- Job: cover an infrared obstacle sensor in the side wall of a round cleaning robot. Lamps and receiver look out through it, and it should hide them from view.
- Heights are from the floor. The wall is 2.5 mm thick, with an outer radius of 144.0 mm at height 37 and 144.3 mm at height 49.5.
- The wall has a notch from height 37 up to its open rim at 49.5. The notch is 131.8 mm wide across the chord at the rim; its ends lean in 3 degrees toward the foot, and its lower corners have a 2.5 mm radius.
- A flat deck closes the notch from above.
- Two black baffles come down with the deck, 13.5 mm either side of the sensor's axis. This axis lies 8 degrees, or 20 mm along the wall, from the window's middle toward the robot's front. Their tips stop 1.0 mm inside the wall's outer face. Little light may pass between tip and window.
- Two fins on the deck, 28.2 degrees either side of the middle, stand 4.2 to 4.4 mm inside the outer face.
- It meets furniture now and then. Two per robot, 120,000 a year.

Light scattered in the pane would reach the receiver as a false echo. The window is therefore tinted polycarbonate from a polished cavity, clear to infrared and grey to the eye.

The pane is 1.5 mm thick and stands 0.8 mm proud of the wall. Its back face then lies 0.7 mm inside the wall's outer face, 0.3 mm from the baffles. A bead 0.9 mm high runs along the foot.

No screw or glue is needed. A 1.5 mm flange reaches 2 mm past the notch behind the wall, so the window can't be pulled out. It drops in from above, the fins keep the flange against the wall, and the deck shuts it in.

The hollow behind the pane is open at the top to let the baffles in. The ends lean 3 degrees with the notch.

CAD program (FreeCAD, mm):

```python
"""Side window."""

import math
import FreeCAD as App
import Part
from FreeCAD import Vector

DRAFT = 0.6
SHUT_OFF = 3  # the lean of every edge along which the halves of a mould shut on each other
Z_BOTTOM = 5.5
Z_RIM = 49.5
R_FOOT, R_WALL, R_TOP, SKIN = 143.4, 144.3, 145, 2.5
WINDOW_Z, WINDOW_PROUD, WINDOW_PANE, WINDOW_FLANGE = 37, 0.8, 1.5, 2
WINDOW_BEAD, WINDOW_BEAD_H = 0.9, 4  # along the foot of each pane
SIDE_WINDOW = 27


def lean(height, degrees=DRAFT):
    return height * math.tan(math.radians(degrees))


def outline(*corners, y=0):
    """A polygon in x and z; a third value rounds that corner."""
    points = [Vector(c[0], y, c[1]) for c in corners]
    count = len(points)
    stops, arcs = [], []
    for i, corner in enumerate(corners):
        point = points[i]
        if len(corner) > 2 and corner[2]:
            radius = corner[2]
            before = (points[i - 1] - point).normalize()
            after = (points[(i + 1) % count] - point).normalize()
            half = before.getAngle(after) / 2
            middle = (before + after).normalize()
            start = point + before * (radius / math.tan(half))
            end = point + after * (radius / math.tan(half))
            arcs.append(Part.Arc(start, point + middle * (radius / math.sin(half) - radius), end).toShape())
            stops.append((start, end))
        else:
            arcs.append(None)
            stops.append((point, point))
    edges = []
    for i in range(count):
        if arcs[i]:
            edges.append(arcs[i])
        edges.append(Part.LineSegment(stops[i][1], stops[(i + 1) % count][0]).toShape())
    return Part.Wire(edges)


def turned(*corners):
    """An outline in radius and z, revolved."""
    return Part.Face(outline(*corners)).revolve(Vector(0, 0, 0), Vector(0, 0, 1), 360)


def wall_r(z):
    return R_FOOT + (R_WALL - R_FOOT) * (z - Z_BOTTOM) / (Z_RIM - Z_BOTTOM)


def drum(inset, z0, z1):
    """All that lies further in than inset from the side wall's face."""
    return Part.makeCone(wall_r(z0) - inset, wall_r(z1) - inset, z1 - z0, Vector(0, 0, z0))


def window_outline(half_angle, grow, top, y, inset=0):
    """The window's outline at level y, with every side moved in by inset."""
    half = R_TOP * math.sin(math.radians(half_angle)) + grow - inset / math.cos(math.radians(SHUT_OFF))
    low, top, radius = WINDOW_Z - grow + inset, top - inset, 2.5 + grow - inset
    foot, head = half - lean(Z_RIM - low, SHUT_OFF), half + lean(top - Z_RIM, SHUT_OFF)  # its ends lean with the chassis' notch
    return outline((-foot, low, radius), (foot, low, radius), (head, top), (-head, top), y=y)


def outward(half_angle, grow, top, draft=DRAFT, reach=R_TOP + 4):
    """The window's outline, carried toward the front through the side wall and narrowing on the way."""
    start = (R_WALL - 8) * math.cos(math.radians(half_angle + 3))
    near = window_outline(half_angle, grow, top, -start)
    far = window_outline(half_angle, grow, top, -reach, lean(reach - start, draft))
    return Part.makeLoft([near, far], True, True)


def window_hollow(half_angle):
    """The room behind a pane. It is open at the top, where the deck's baffles come down."""
    hollow = drum(WINDOW_PANE - WINDOW_PROUD, WINDOW_Z - 4, Z_RIM + 3)
    return hollow.common(outward(half_angle, -1, Z_RIM + 2, SHUT_OFF, R_TOP))


half_angle = SIDE_WINDOW

z0, z1, back = WINDOW_Z - 4, Z_RIM + 1, SKIN + 0.1
bead = [(0, WINDOW_Z - 0.6), (WINDOW_BEAD, WINDOW_Z + 0.8, 1), (WINDOW_BEAD, WINDOW_Z + WINDOW_BEAD_H - 0.9, 1), (0, WINDOW_Z + WINDOW_BEAD_H)]

flange = drum(back, z0, z1).common(outward(half_angle, WINDOW_FLANGE, Z_RIM))

pane = turned((0, z0), *[(wall_r(z) + WINDOW_PROUD + out, z, *r) for out, z, *r in ((0, z0), *bead, (0, z1))], (0, z1))
pane = pane.common(outward(half_angle, 0, Z_RIM))
pane = pane.fuse(flange).removeSplitter()
pane = pane.cut(drum(back + WINDOW_PANE, z0, z1)).cut(window_hollow(half_angle))

result = pane.removeSplitter()
Part.show(result)
```
